The hopper of a granulator tips back on a hinge and is held shut by one hand knob. Design the base on which the hopper stands. Datums are the chamber's top face, its front and its centreline; mm.

- Chamber opening: 270 wide, from 78 to 302 back.
- Front support: a ledge from 68 to 78 back. The base bears there and on its hinge only.
- Knob: M10 screw at 27 back, pulling down with 3 kN. A nut locked on it, 16 across flats and 5 high, stays with the hopper and must not stand below the base once the screw is fully undone.
- Hinge: 16 pin, 330 back, 24.5 up, in 25 diameter knuckles that are welded on. Fixed ears start 152 from the centreline, from 315 back; their root fillets reach forward to 311 at the chamber's top face.
- Sheet hopper: 300 wide, from 76 to 305 back, welded on.
- Sprung pins push up from below, 148.5 each side, at 84 and 110 back.

Quantity: 300 a year.

The knob pulls ahead of the ledge, so the base is a lever over it: 3,000 × 41/262 = 470 N of lift at the hinge. Beside the opening only two strips of 35 mm carry this. At 12 mm thickness they see about 470 × 252 / (2 × 35 × 12²/6) = 70 MPa, without help from the hopper's walls. At 6 mm it would be 282 MPa, over the yield of S235.

Twelve millimetres also brings the top face to 12 mm, where the 25 mm knuckles just rest on it: 24.5 - 12.5 = 12.

The plate is 340 mm wide, so the sprung pins meet it. From 308 mm back it narrows to 300 mm and passes the ears with 2 mm each side. The front corners are cut off.

A pocket 22 mm across and 7.4 mm deep, drilled from below, hides the nut and lets it turn. A 12 mm hole above it passes the screw. Outline and openings are laser cut.

CAD program (CadQuery, mm):

```python
"""Hopper flange."""

import math
import cadquery as cq


def tan(angle):
    return math.tan(math.radians(angle))


CHAMBER_W = 270
WALL_L = 326
HINGE = (330, 734.5)
THROAT_Y, REAR_WALL_T = 78, 24
UPPER_STUD_Y = 27
STUD_LEAD_D = 12
NUT_POCKET_D = 22
NUT_POCKET_DEEP = 7.4
FLANGE_T = 12  # of the hopper


def both_sides(half):
    return [*[(-u, v) for u, v in half[::-1]], *half]


HOPPER_W = 300
FLANGE_W, FLANGE_FRONT, FLANGE_CORNER, FLANGE_SIDE_END = 340, 10, 48, 308

half = [(FLANGE_W / 2 - FLANGE_CORNER, FLANGE_FRONT), (FLANGE_W / 2, FLANGE_FRONT + FLANGE_CORNER), (FLANGE_W / 2, FLANGE_SIDE_END),
        (HOPPER_W / 2, FLANGE_SIDE_END), (HOPPER_W / 2, HINGE[0] + 3)]
outline = cq.Workplane("XY").polyline(both_sides(half)).close().extrude(FLANGE_T).edges("|Z").fillet(4)
throat = (
    cq.Workplane("XY", origin=(0, THROAT_Y, 0))
    .box(CHAMBER_W, WALL_L - REAR_WALL_T - THROAT_Y, FLANGE_T, centered=(True, False, False))
    .edges("|Z").fillet(5)
)
stud_hole = cq.Workplane("XY", origin=(0, UPPER_STUD_Y, 0)).circle(STUD_LEAD_D / 2).extrude(FLANGE_T)

# The nut pocket ends in the cone that a twist drill leaves
nut_pocket = (
    cq.Workplane("XZ", origin=(0, UPPER_STUD_Y, 0))
    .polyline([(0, 0), (NUT_POCKET_D / 2, 0), (NUT_POCKET_D / 2, NUT_POCKET_DEEP),
               (0, NUT_POCKET_DEEP + NUT_POCKET_D / 2 / tan(59))])
    .close()
    .revolve(360, (0, 0, 0), (0, 1, 0))
)

flange = outline.cut(throat).cut(stud_hole).cut(nut_pocket)

result = flange
```
